This level, hollow beam carries one side arm of a survey drone, and 300 are needed a year. Measured outward from the aircraft's centre, it sits in a joining sleeve up to 44 mm, where it faces its opposite number, and in a frame clamp from 92 to 108 mm; both bores are 32.1 mm. Its outer end fills the arm joint's 32.2 mm bore from 339.5 to 385 mm, with four M4 screws at 346 mm, at 45° to upright. A rotor at 900 mm lifts with 160 N. Power leads with a 16 x 8 mm plug enter from either side at 121 mm, through a rubber bush with an 18 mm bore and a 20 mm outside, and run outward inside. An M4 screw from above at 100 mm must stop the beam sliding out, yet let it turn 1.8° each way while the rotor is set upright.

The rotor puts 160 N x 0.792 m = 127 N m on the beam at the outer face of the frame clamp. A sawn 7075 tube of 32 x 2 mm fits the bores and leaves 28 mm inside for the leads. It is 384 mm long, from 1 to 385 mm, and weighs about 0.2 kg.

The 20 mm lead hole is the largest cut. I drill it level, through both sides, where vertical bending stresses the wall least. That leaves 1,134 mm³ of section modulus against 1,331 for the whole tube, so 125 N m gives 110 MPa.

The safety screw's 5 mm hole has to be on top. It leaves about 1,137 mm³, so 128 N m gives 113 MPa there. An M4 tip has 0.5 mm each way in it, which at 16 mm radius is 1.8°. Four 4.2 mm holes near the outer end take the joint's screws. Both outer edges have 1 mm chamfers, so that the tube enters its seats without catching.

The part in FreeCAD (millimetres):

```python
"""Middle spar."""

import math
import FreeCAD as App
import Part
from FreeCAD import Vector

X, Y, Z = Vector(1, 0, 0), Vector(0, 1, 0), Vector(0, 0, 1)
LEVELS = {"front": (30, 469, 450), "middle": (90, 587, 335), "rear": (150, 528, 495)}  # bearing, height, radius at which the hull's white sleeve round the spar ends
WALL_Y = 108
SPAR_D = 32
SPAR_WALL = 2
SPAR_LEAD_IN = 1
LOCK_HOLE = 5  # takes the tip of a safety screw, and leaves 1.8 degrees each way for setting the rotor upright
WIRE_HOLE, MID_WIRE_Y = 20, 121  # an XT60 passes each wire hole's bush
BLOCK_T = 16
MIDDLE_FROM = 1
STUB = 58
SPAR_TO = -8
ROOT_SCREW_X, ROOT_SCREW_COUNT, ROOT_SCREW_HOLE = -47, 4, 4.2  # the arm joint's screws; their heads also stop the joint's locking collar when it is unscrewed, which without them slides off over the spar


def fold_radius(level):
    return LEVELS[level][2] + STUB


def circle_of(radius, count, start=0):
    return [(radius * math.cos(math.radians(start + 360 * k / count)), radius * math.sin(math.radians(start + 360 * k / count))) for k in range(count)]


def hole(at, along, d, depth):
    return Part.makeCylinder(d / 2, depth + 0.5, at - along * 0.5, along)


def tube(d, wall, start, end, way=X):
    outer = Part.makeCylinder(d / 2, end - start, way * start, way)
    inner = Part.makeCylinder(d / 2 - wall, end - start, way * start, way)
    return outer.cut(inner)


def across(x, d, size):
    """A level hole through both walls of a tube that lies along x."""
    return hole(Vector(x, d / 2, 0), Y * -1, size, d + 2)


ROOT_SCREW_WAYS = [Vector(0, y, z) for y, z in circle_of(1, ROOT_SCREW_COUNT, 45)]


def spar_holes(level):
    holes = [hole(X * (fold_radius(level) + ROOT_SCREW_X) + way * (SPAR_D / 2), way * -1, ROOT_SCREW_HOLE, 3 * SPAR_WALL) for way in ROOT_SCREW_WAYS]
    lock = hole(Vector(WALL_Y - BLOCK_T / 2, 0, SPAR_D / 2), Z * -1, LOCK_HOLE, SPAR_D / 2)
    return [across(MID_WIRE_Y, SPAR_D, WIRE_HOLE), lock, *holes]


level = "middle"

piece = tube(SPAR_D, SPAR_WALL, MIDDLE_FROM, fold_radius(level) + SPAR_TO)
rims = [e for e in piece.Edges if isinstance(e.Curve, Part.Circle) and abs(e.Curve.Radius - SPAR_D / 2) < 1e-6]
piece = piece.makeChamfer(SPAR_LEAD_IN, rims)
for cutter in spar_holes(level):
    piece = piece.cut(cutter)

result = piece
Part.show(result)
```
